One hinge pin is wanted for four places in a small transforming toy: waist, neck and two shoulders. That makes 1.2 million a year. The holes will be cut to suit the pin. Lengths in mm.

- Waist: across two lugs, each 2.2 thick, whose outer faces are 20.4 apart. Beyond one lug a neighbouring post comes within 1.8 of the axis.
- Neck: across two lugs, each 2.8 thick, outer faces 21.4 apart. It may not stick out at the far end.
- Shoulders: inserted from below through a frame 8.6 thick; then a link; then a blind socket that starts 17.5 from the frame's underside and ends at 20.6.
- At a shoulder the pin carries 51 N from the link, anywhere in a free span of 9.
- Each pin goes in by hand press from one side, and must stop at the right depth and stay there. The lugs hold it at waist and neck, the frame at the shoulders; what lies between the lugs, and the link, turn on it.
- Indoor use, slow swings up to 98°.

The shoulder sets the diameter. With 51 N in the middle of a 9 mm span the moment is 51 × 9 / 4 = 115 N mm. A 2 mm pin sees 146 MPa. At 1.5 mm it would be 347 MPa, close to what cold-drawn mild steel bears before it stays bent.

One length serves all four places. At 20.4 under the head it ends flush at the waist. At the neck it stops 1 mm inside the far lug and still has 1.8 in it. At the shoulder it enters the socket by 2.9 and leaves 0.2 to the bottom.

The head is the depth stop, so the press needs no gauge. It is 3.4 across and 0.7 high, which clears the post at the waist by 0.1. The tip is chamfered to find the next hole.

The head stops the pin one way only. Were the shank a smooth 2 mm from end to end, nothing would keep it from working back out. So it has a rolled knurl, 2.2 across, from 0.5 to 2 mm under the head. There it bites in the first lug or in the frame, and passes no other hole.

Wire with an upset head wastes almost nothing and is quick to make at 1.2 million a year, so the pin is cold headed in C10C.

The model, in build123d:

```python
"""Short pin, head up, with z = 0 under the head. The knurl is drawn as a plain band, as wide as its ridges."""

from build123d import *

PIVOT_PLAY = 0.1  # of a steel pin in an eye of the linkages, and at each end of a link's hub
PIN_D, JOURNAL_D = 2, 2.5  # a stepped pin runs on its journal, and is held by its thinner tip
PIN_HEAD_D, PIN_HEAD_H, TIP_L = 3.4, 0.7, 3.1
HUB_X = 25.5
STUB_HEAD_D = 5.4
LONG_PIN_HEAD_D, LONG_PIN_L, SHORT_PIN_L = 4, 35.8, 20.4
KNURL_D, KNURL_Z = 2.2, (0.5, 2)  # rolled on the short pin, from and to so far under its head; it holds in the first lug or the frame
HUB_Z = (10.6, 18)
LINK_PIN_L = 13
TUB_X = 21.7
SHAFT_D = 1.5
SHAFT_L = 17
COLLAR_T = 0.6
AXLE_COLLAR_D = 4
SHAFT_COLLAR_D = 2.6
AXLE_GEAR_X = (-5.7, -2.5)
CLUSTER_X = (-5.85, -1.8, 0.2)


def pin_profile(*steps, head=None):
    """(radius, z) of a pin from z = 0 down to its chamfered tip. steps: the diameter and length of each; head: its diameter, above z = 0."""
    side, z = [], 0
    for d, length in steps:
        side += [(d / 2, z), (d / 2, z - length)]
        z -= length
    (first, _), (last, _) = side[0], side[-1]
    top = [(head / 2 - 0.3, PIN_HEAD_H), (head / 2, PIN_HEAD_H - 0.3), (head / 2, 0), side[0]] if head else [(0.7 * first, 0), (first, -0.3 * first)]
    return [(0, top[0][1]), *top, *side[1:-1], (last, z + 0.3 * last), (0.7 * last, z), (0, z)]


TIP = (PIN_D, TIP_L)
GUIDE_JOURNAL_L, STUB_JOURNAL_L = HUB_Z[1] - HUB_Z[0] + 2 * PIVOT_PLAY, HUB_X - TUB_X + PIVOT_PLAY
PIN_PROFILES = {
    "long_pin": pin_profile((JOURNAL_D, LONG_PIN_L), head=LONG_PIN_HEAD_D),
    "short_pin": pin_profile((PIN_D, KNURL_Z[0]), (KNURL_D, KNURL_Z[1] - KNURL_Z[0]), (PIN_D, SHORT_PIN_L - KNURL_Z[1]), head=PIN_HEAD_D),
    "link_pin": pin_profile((PIN_D, LINK_PIN_L), head=PIN_HEAD_D),
    "guide_pin": pin_profile((JOURNAL_D, GUIDE_JOURNAL_L), TIP, head=LONG_PIN_HEAD_D),
    "stub_axle": pin_profile((JOURNAL_D, STUB_JOURNAL_L), TIP, head=STUB_HEAD_D),
    "rear_axle": pin_profile(TIP, (JOURNAL_D, HUB_X - AXLE_GEAR_X[0]), (AXLE_COLLAR_D, COLLAR_T), (JOURNAL_D, HUB_X + AXLE_GEAR_X[0] - COLLAR_T), TIP),
    "gear_shaft": pin_profile((SHAFT_D, SHAFT_L / 2 - CLUSTER_X[0]), (SHAFT_COLLAR_D, COLLAR_T), (SHAFT_D, SHAFT_L / 2 + CLUSTER_X[0] - COLLAR_T)),
}
profile = PIN_PROFILES["short_pin"]

with BuildPart() as piece:
    with BuildSketch(Plane.XZ):
        Polygon(*profile, align=None)
    revolve(axis=Axis.Z)

result = piece.part
```
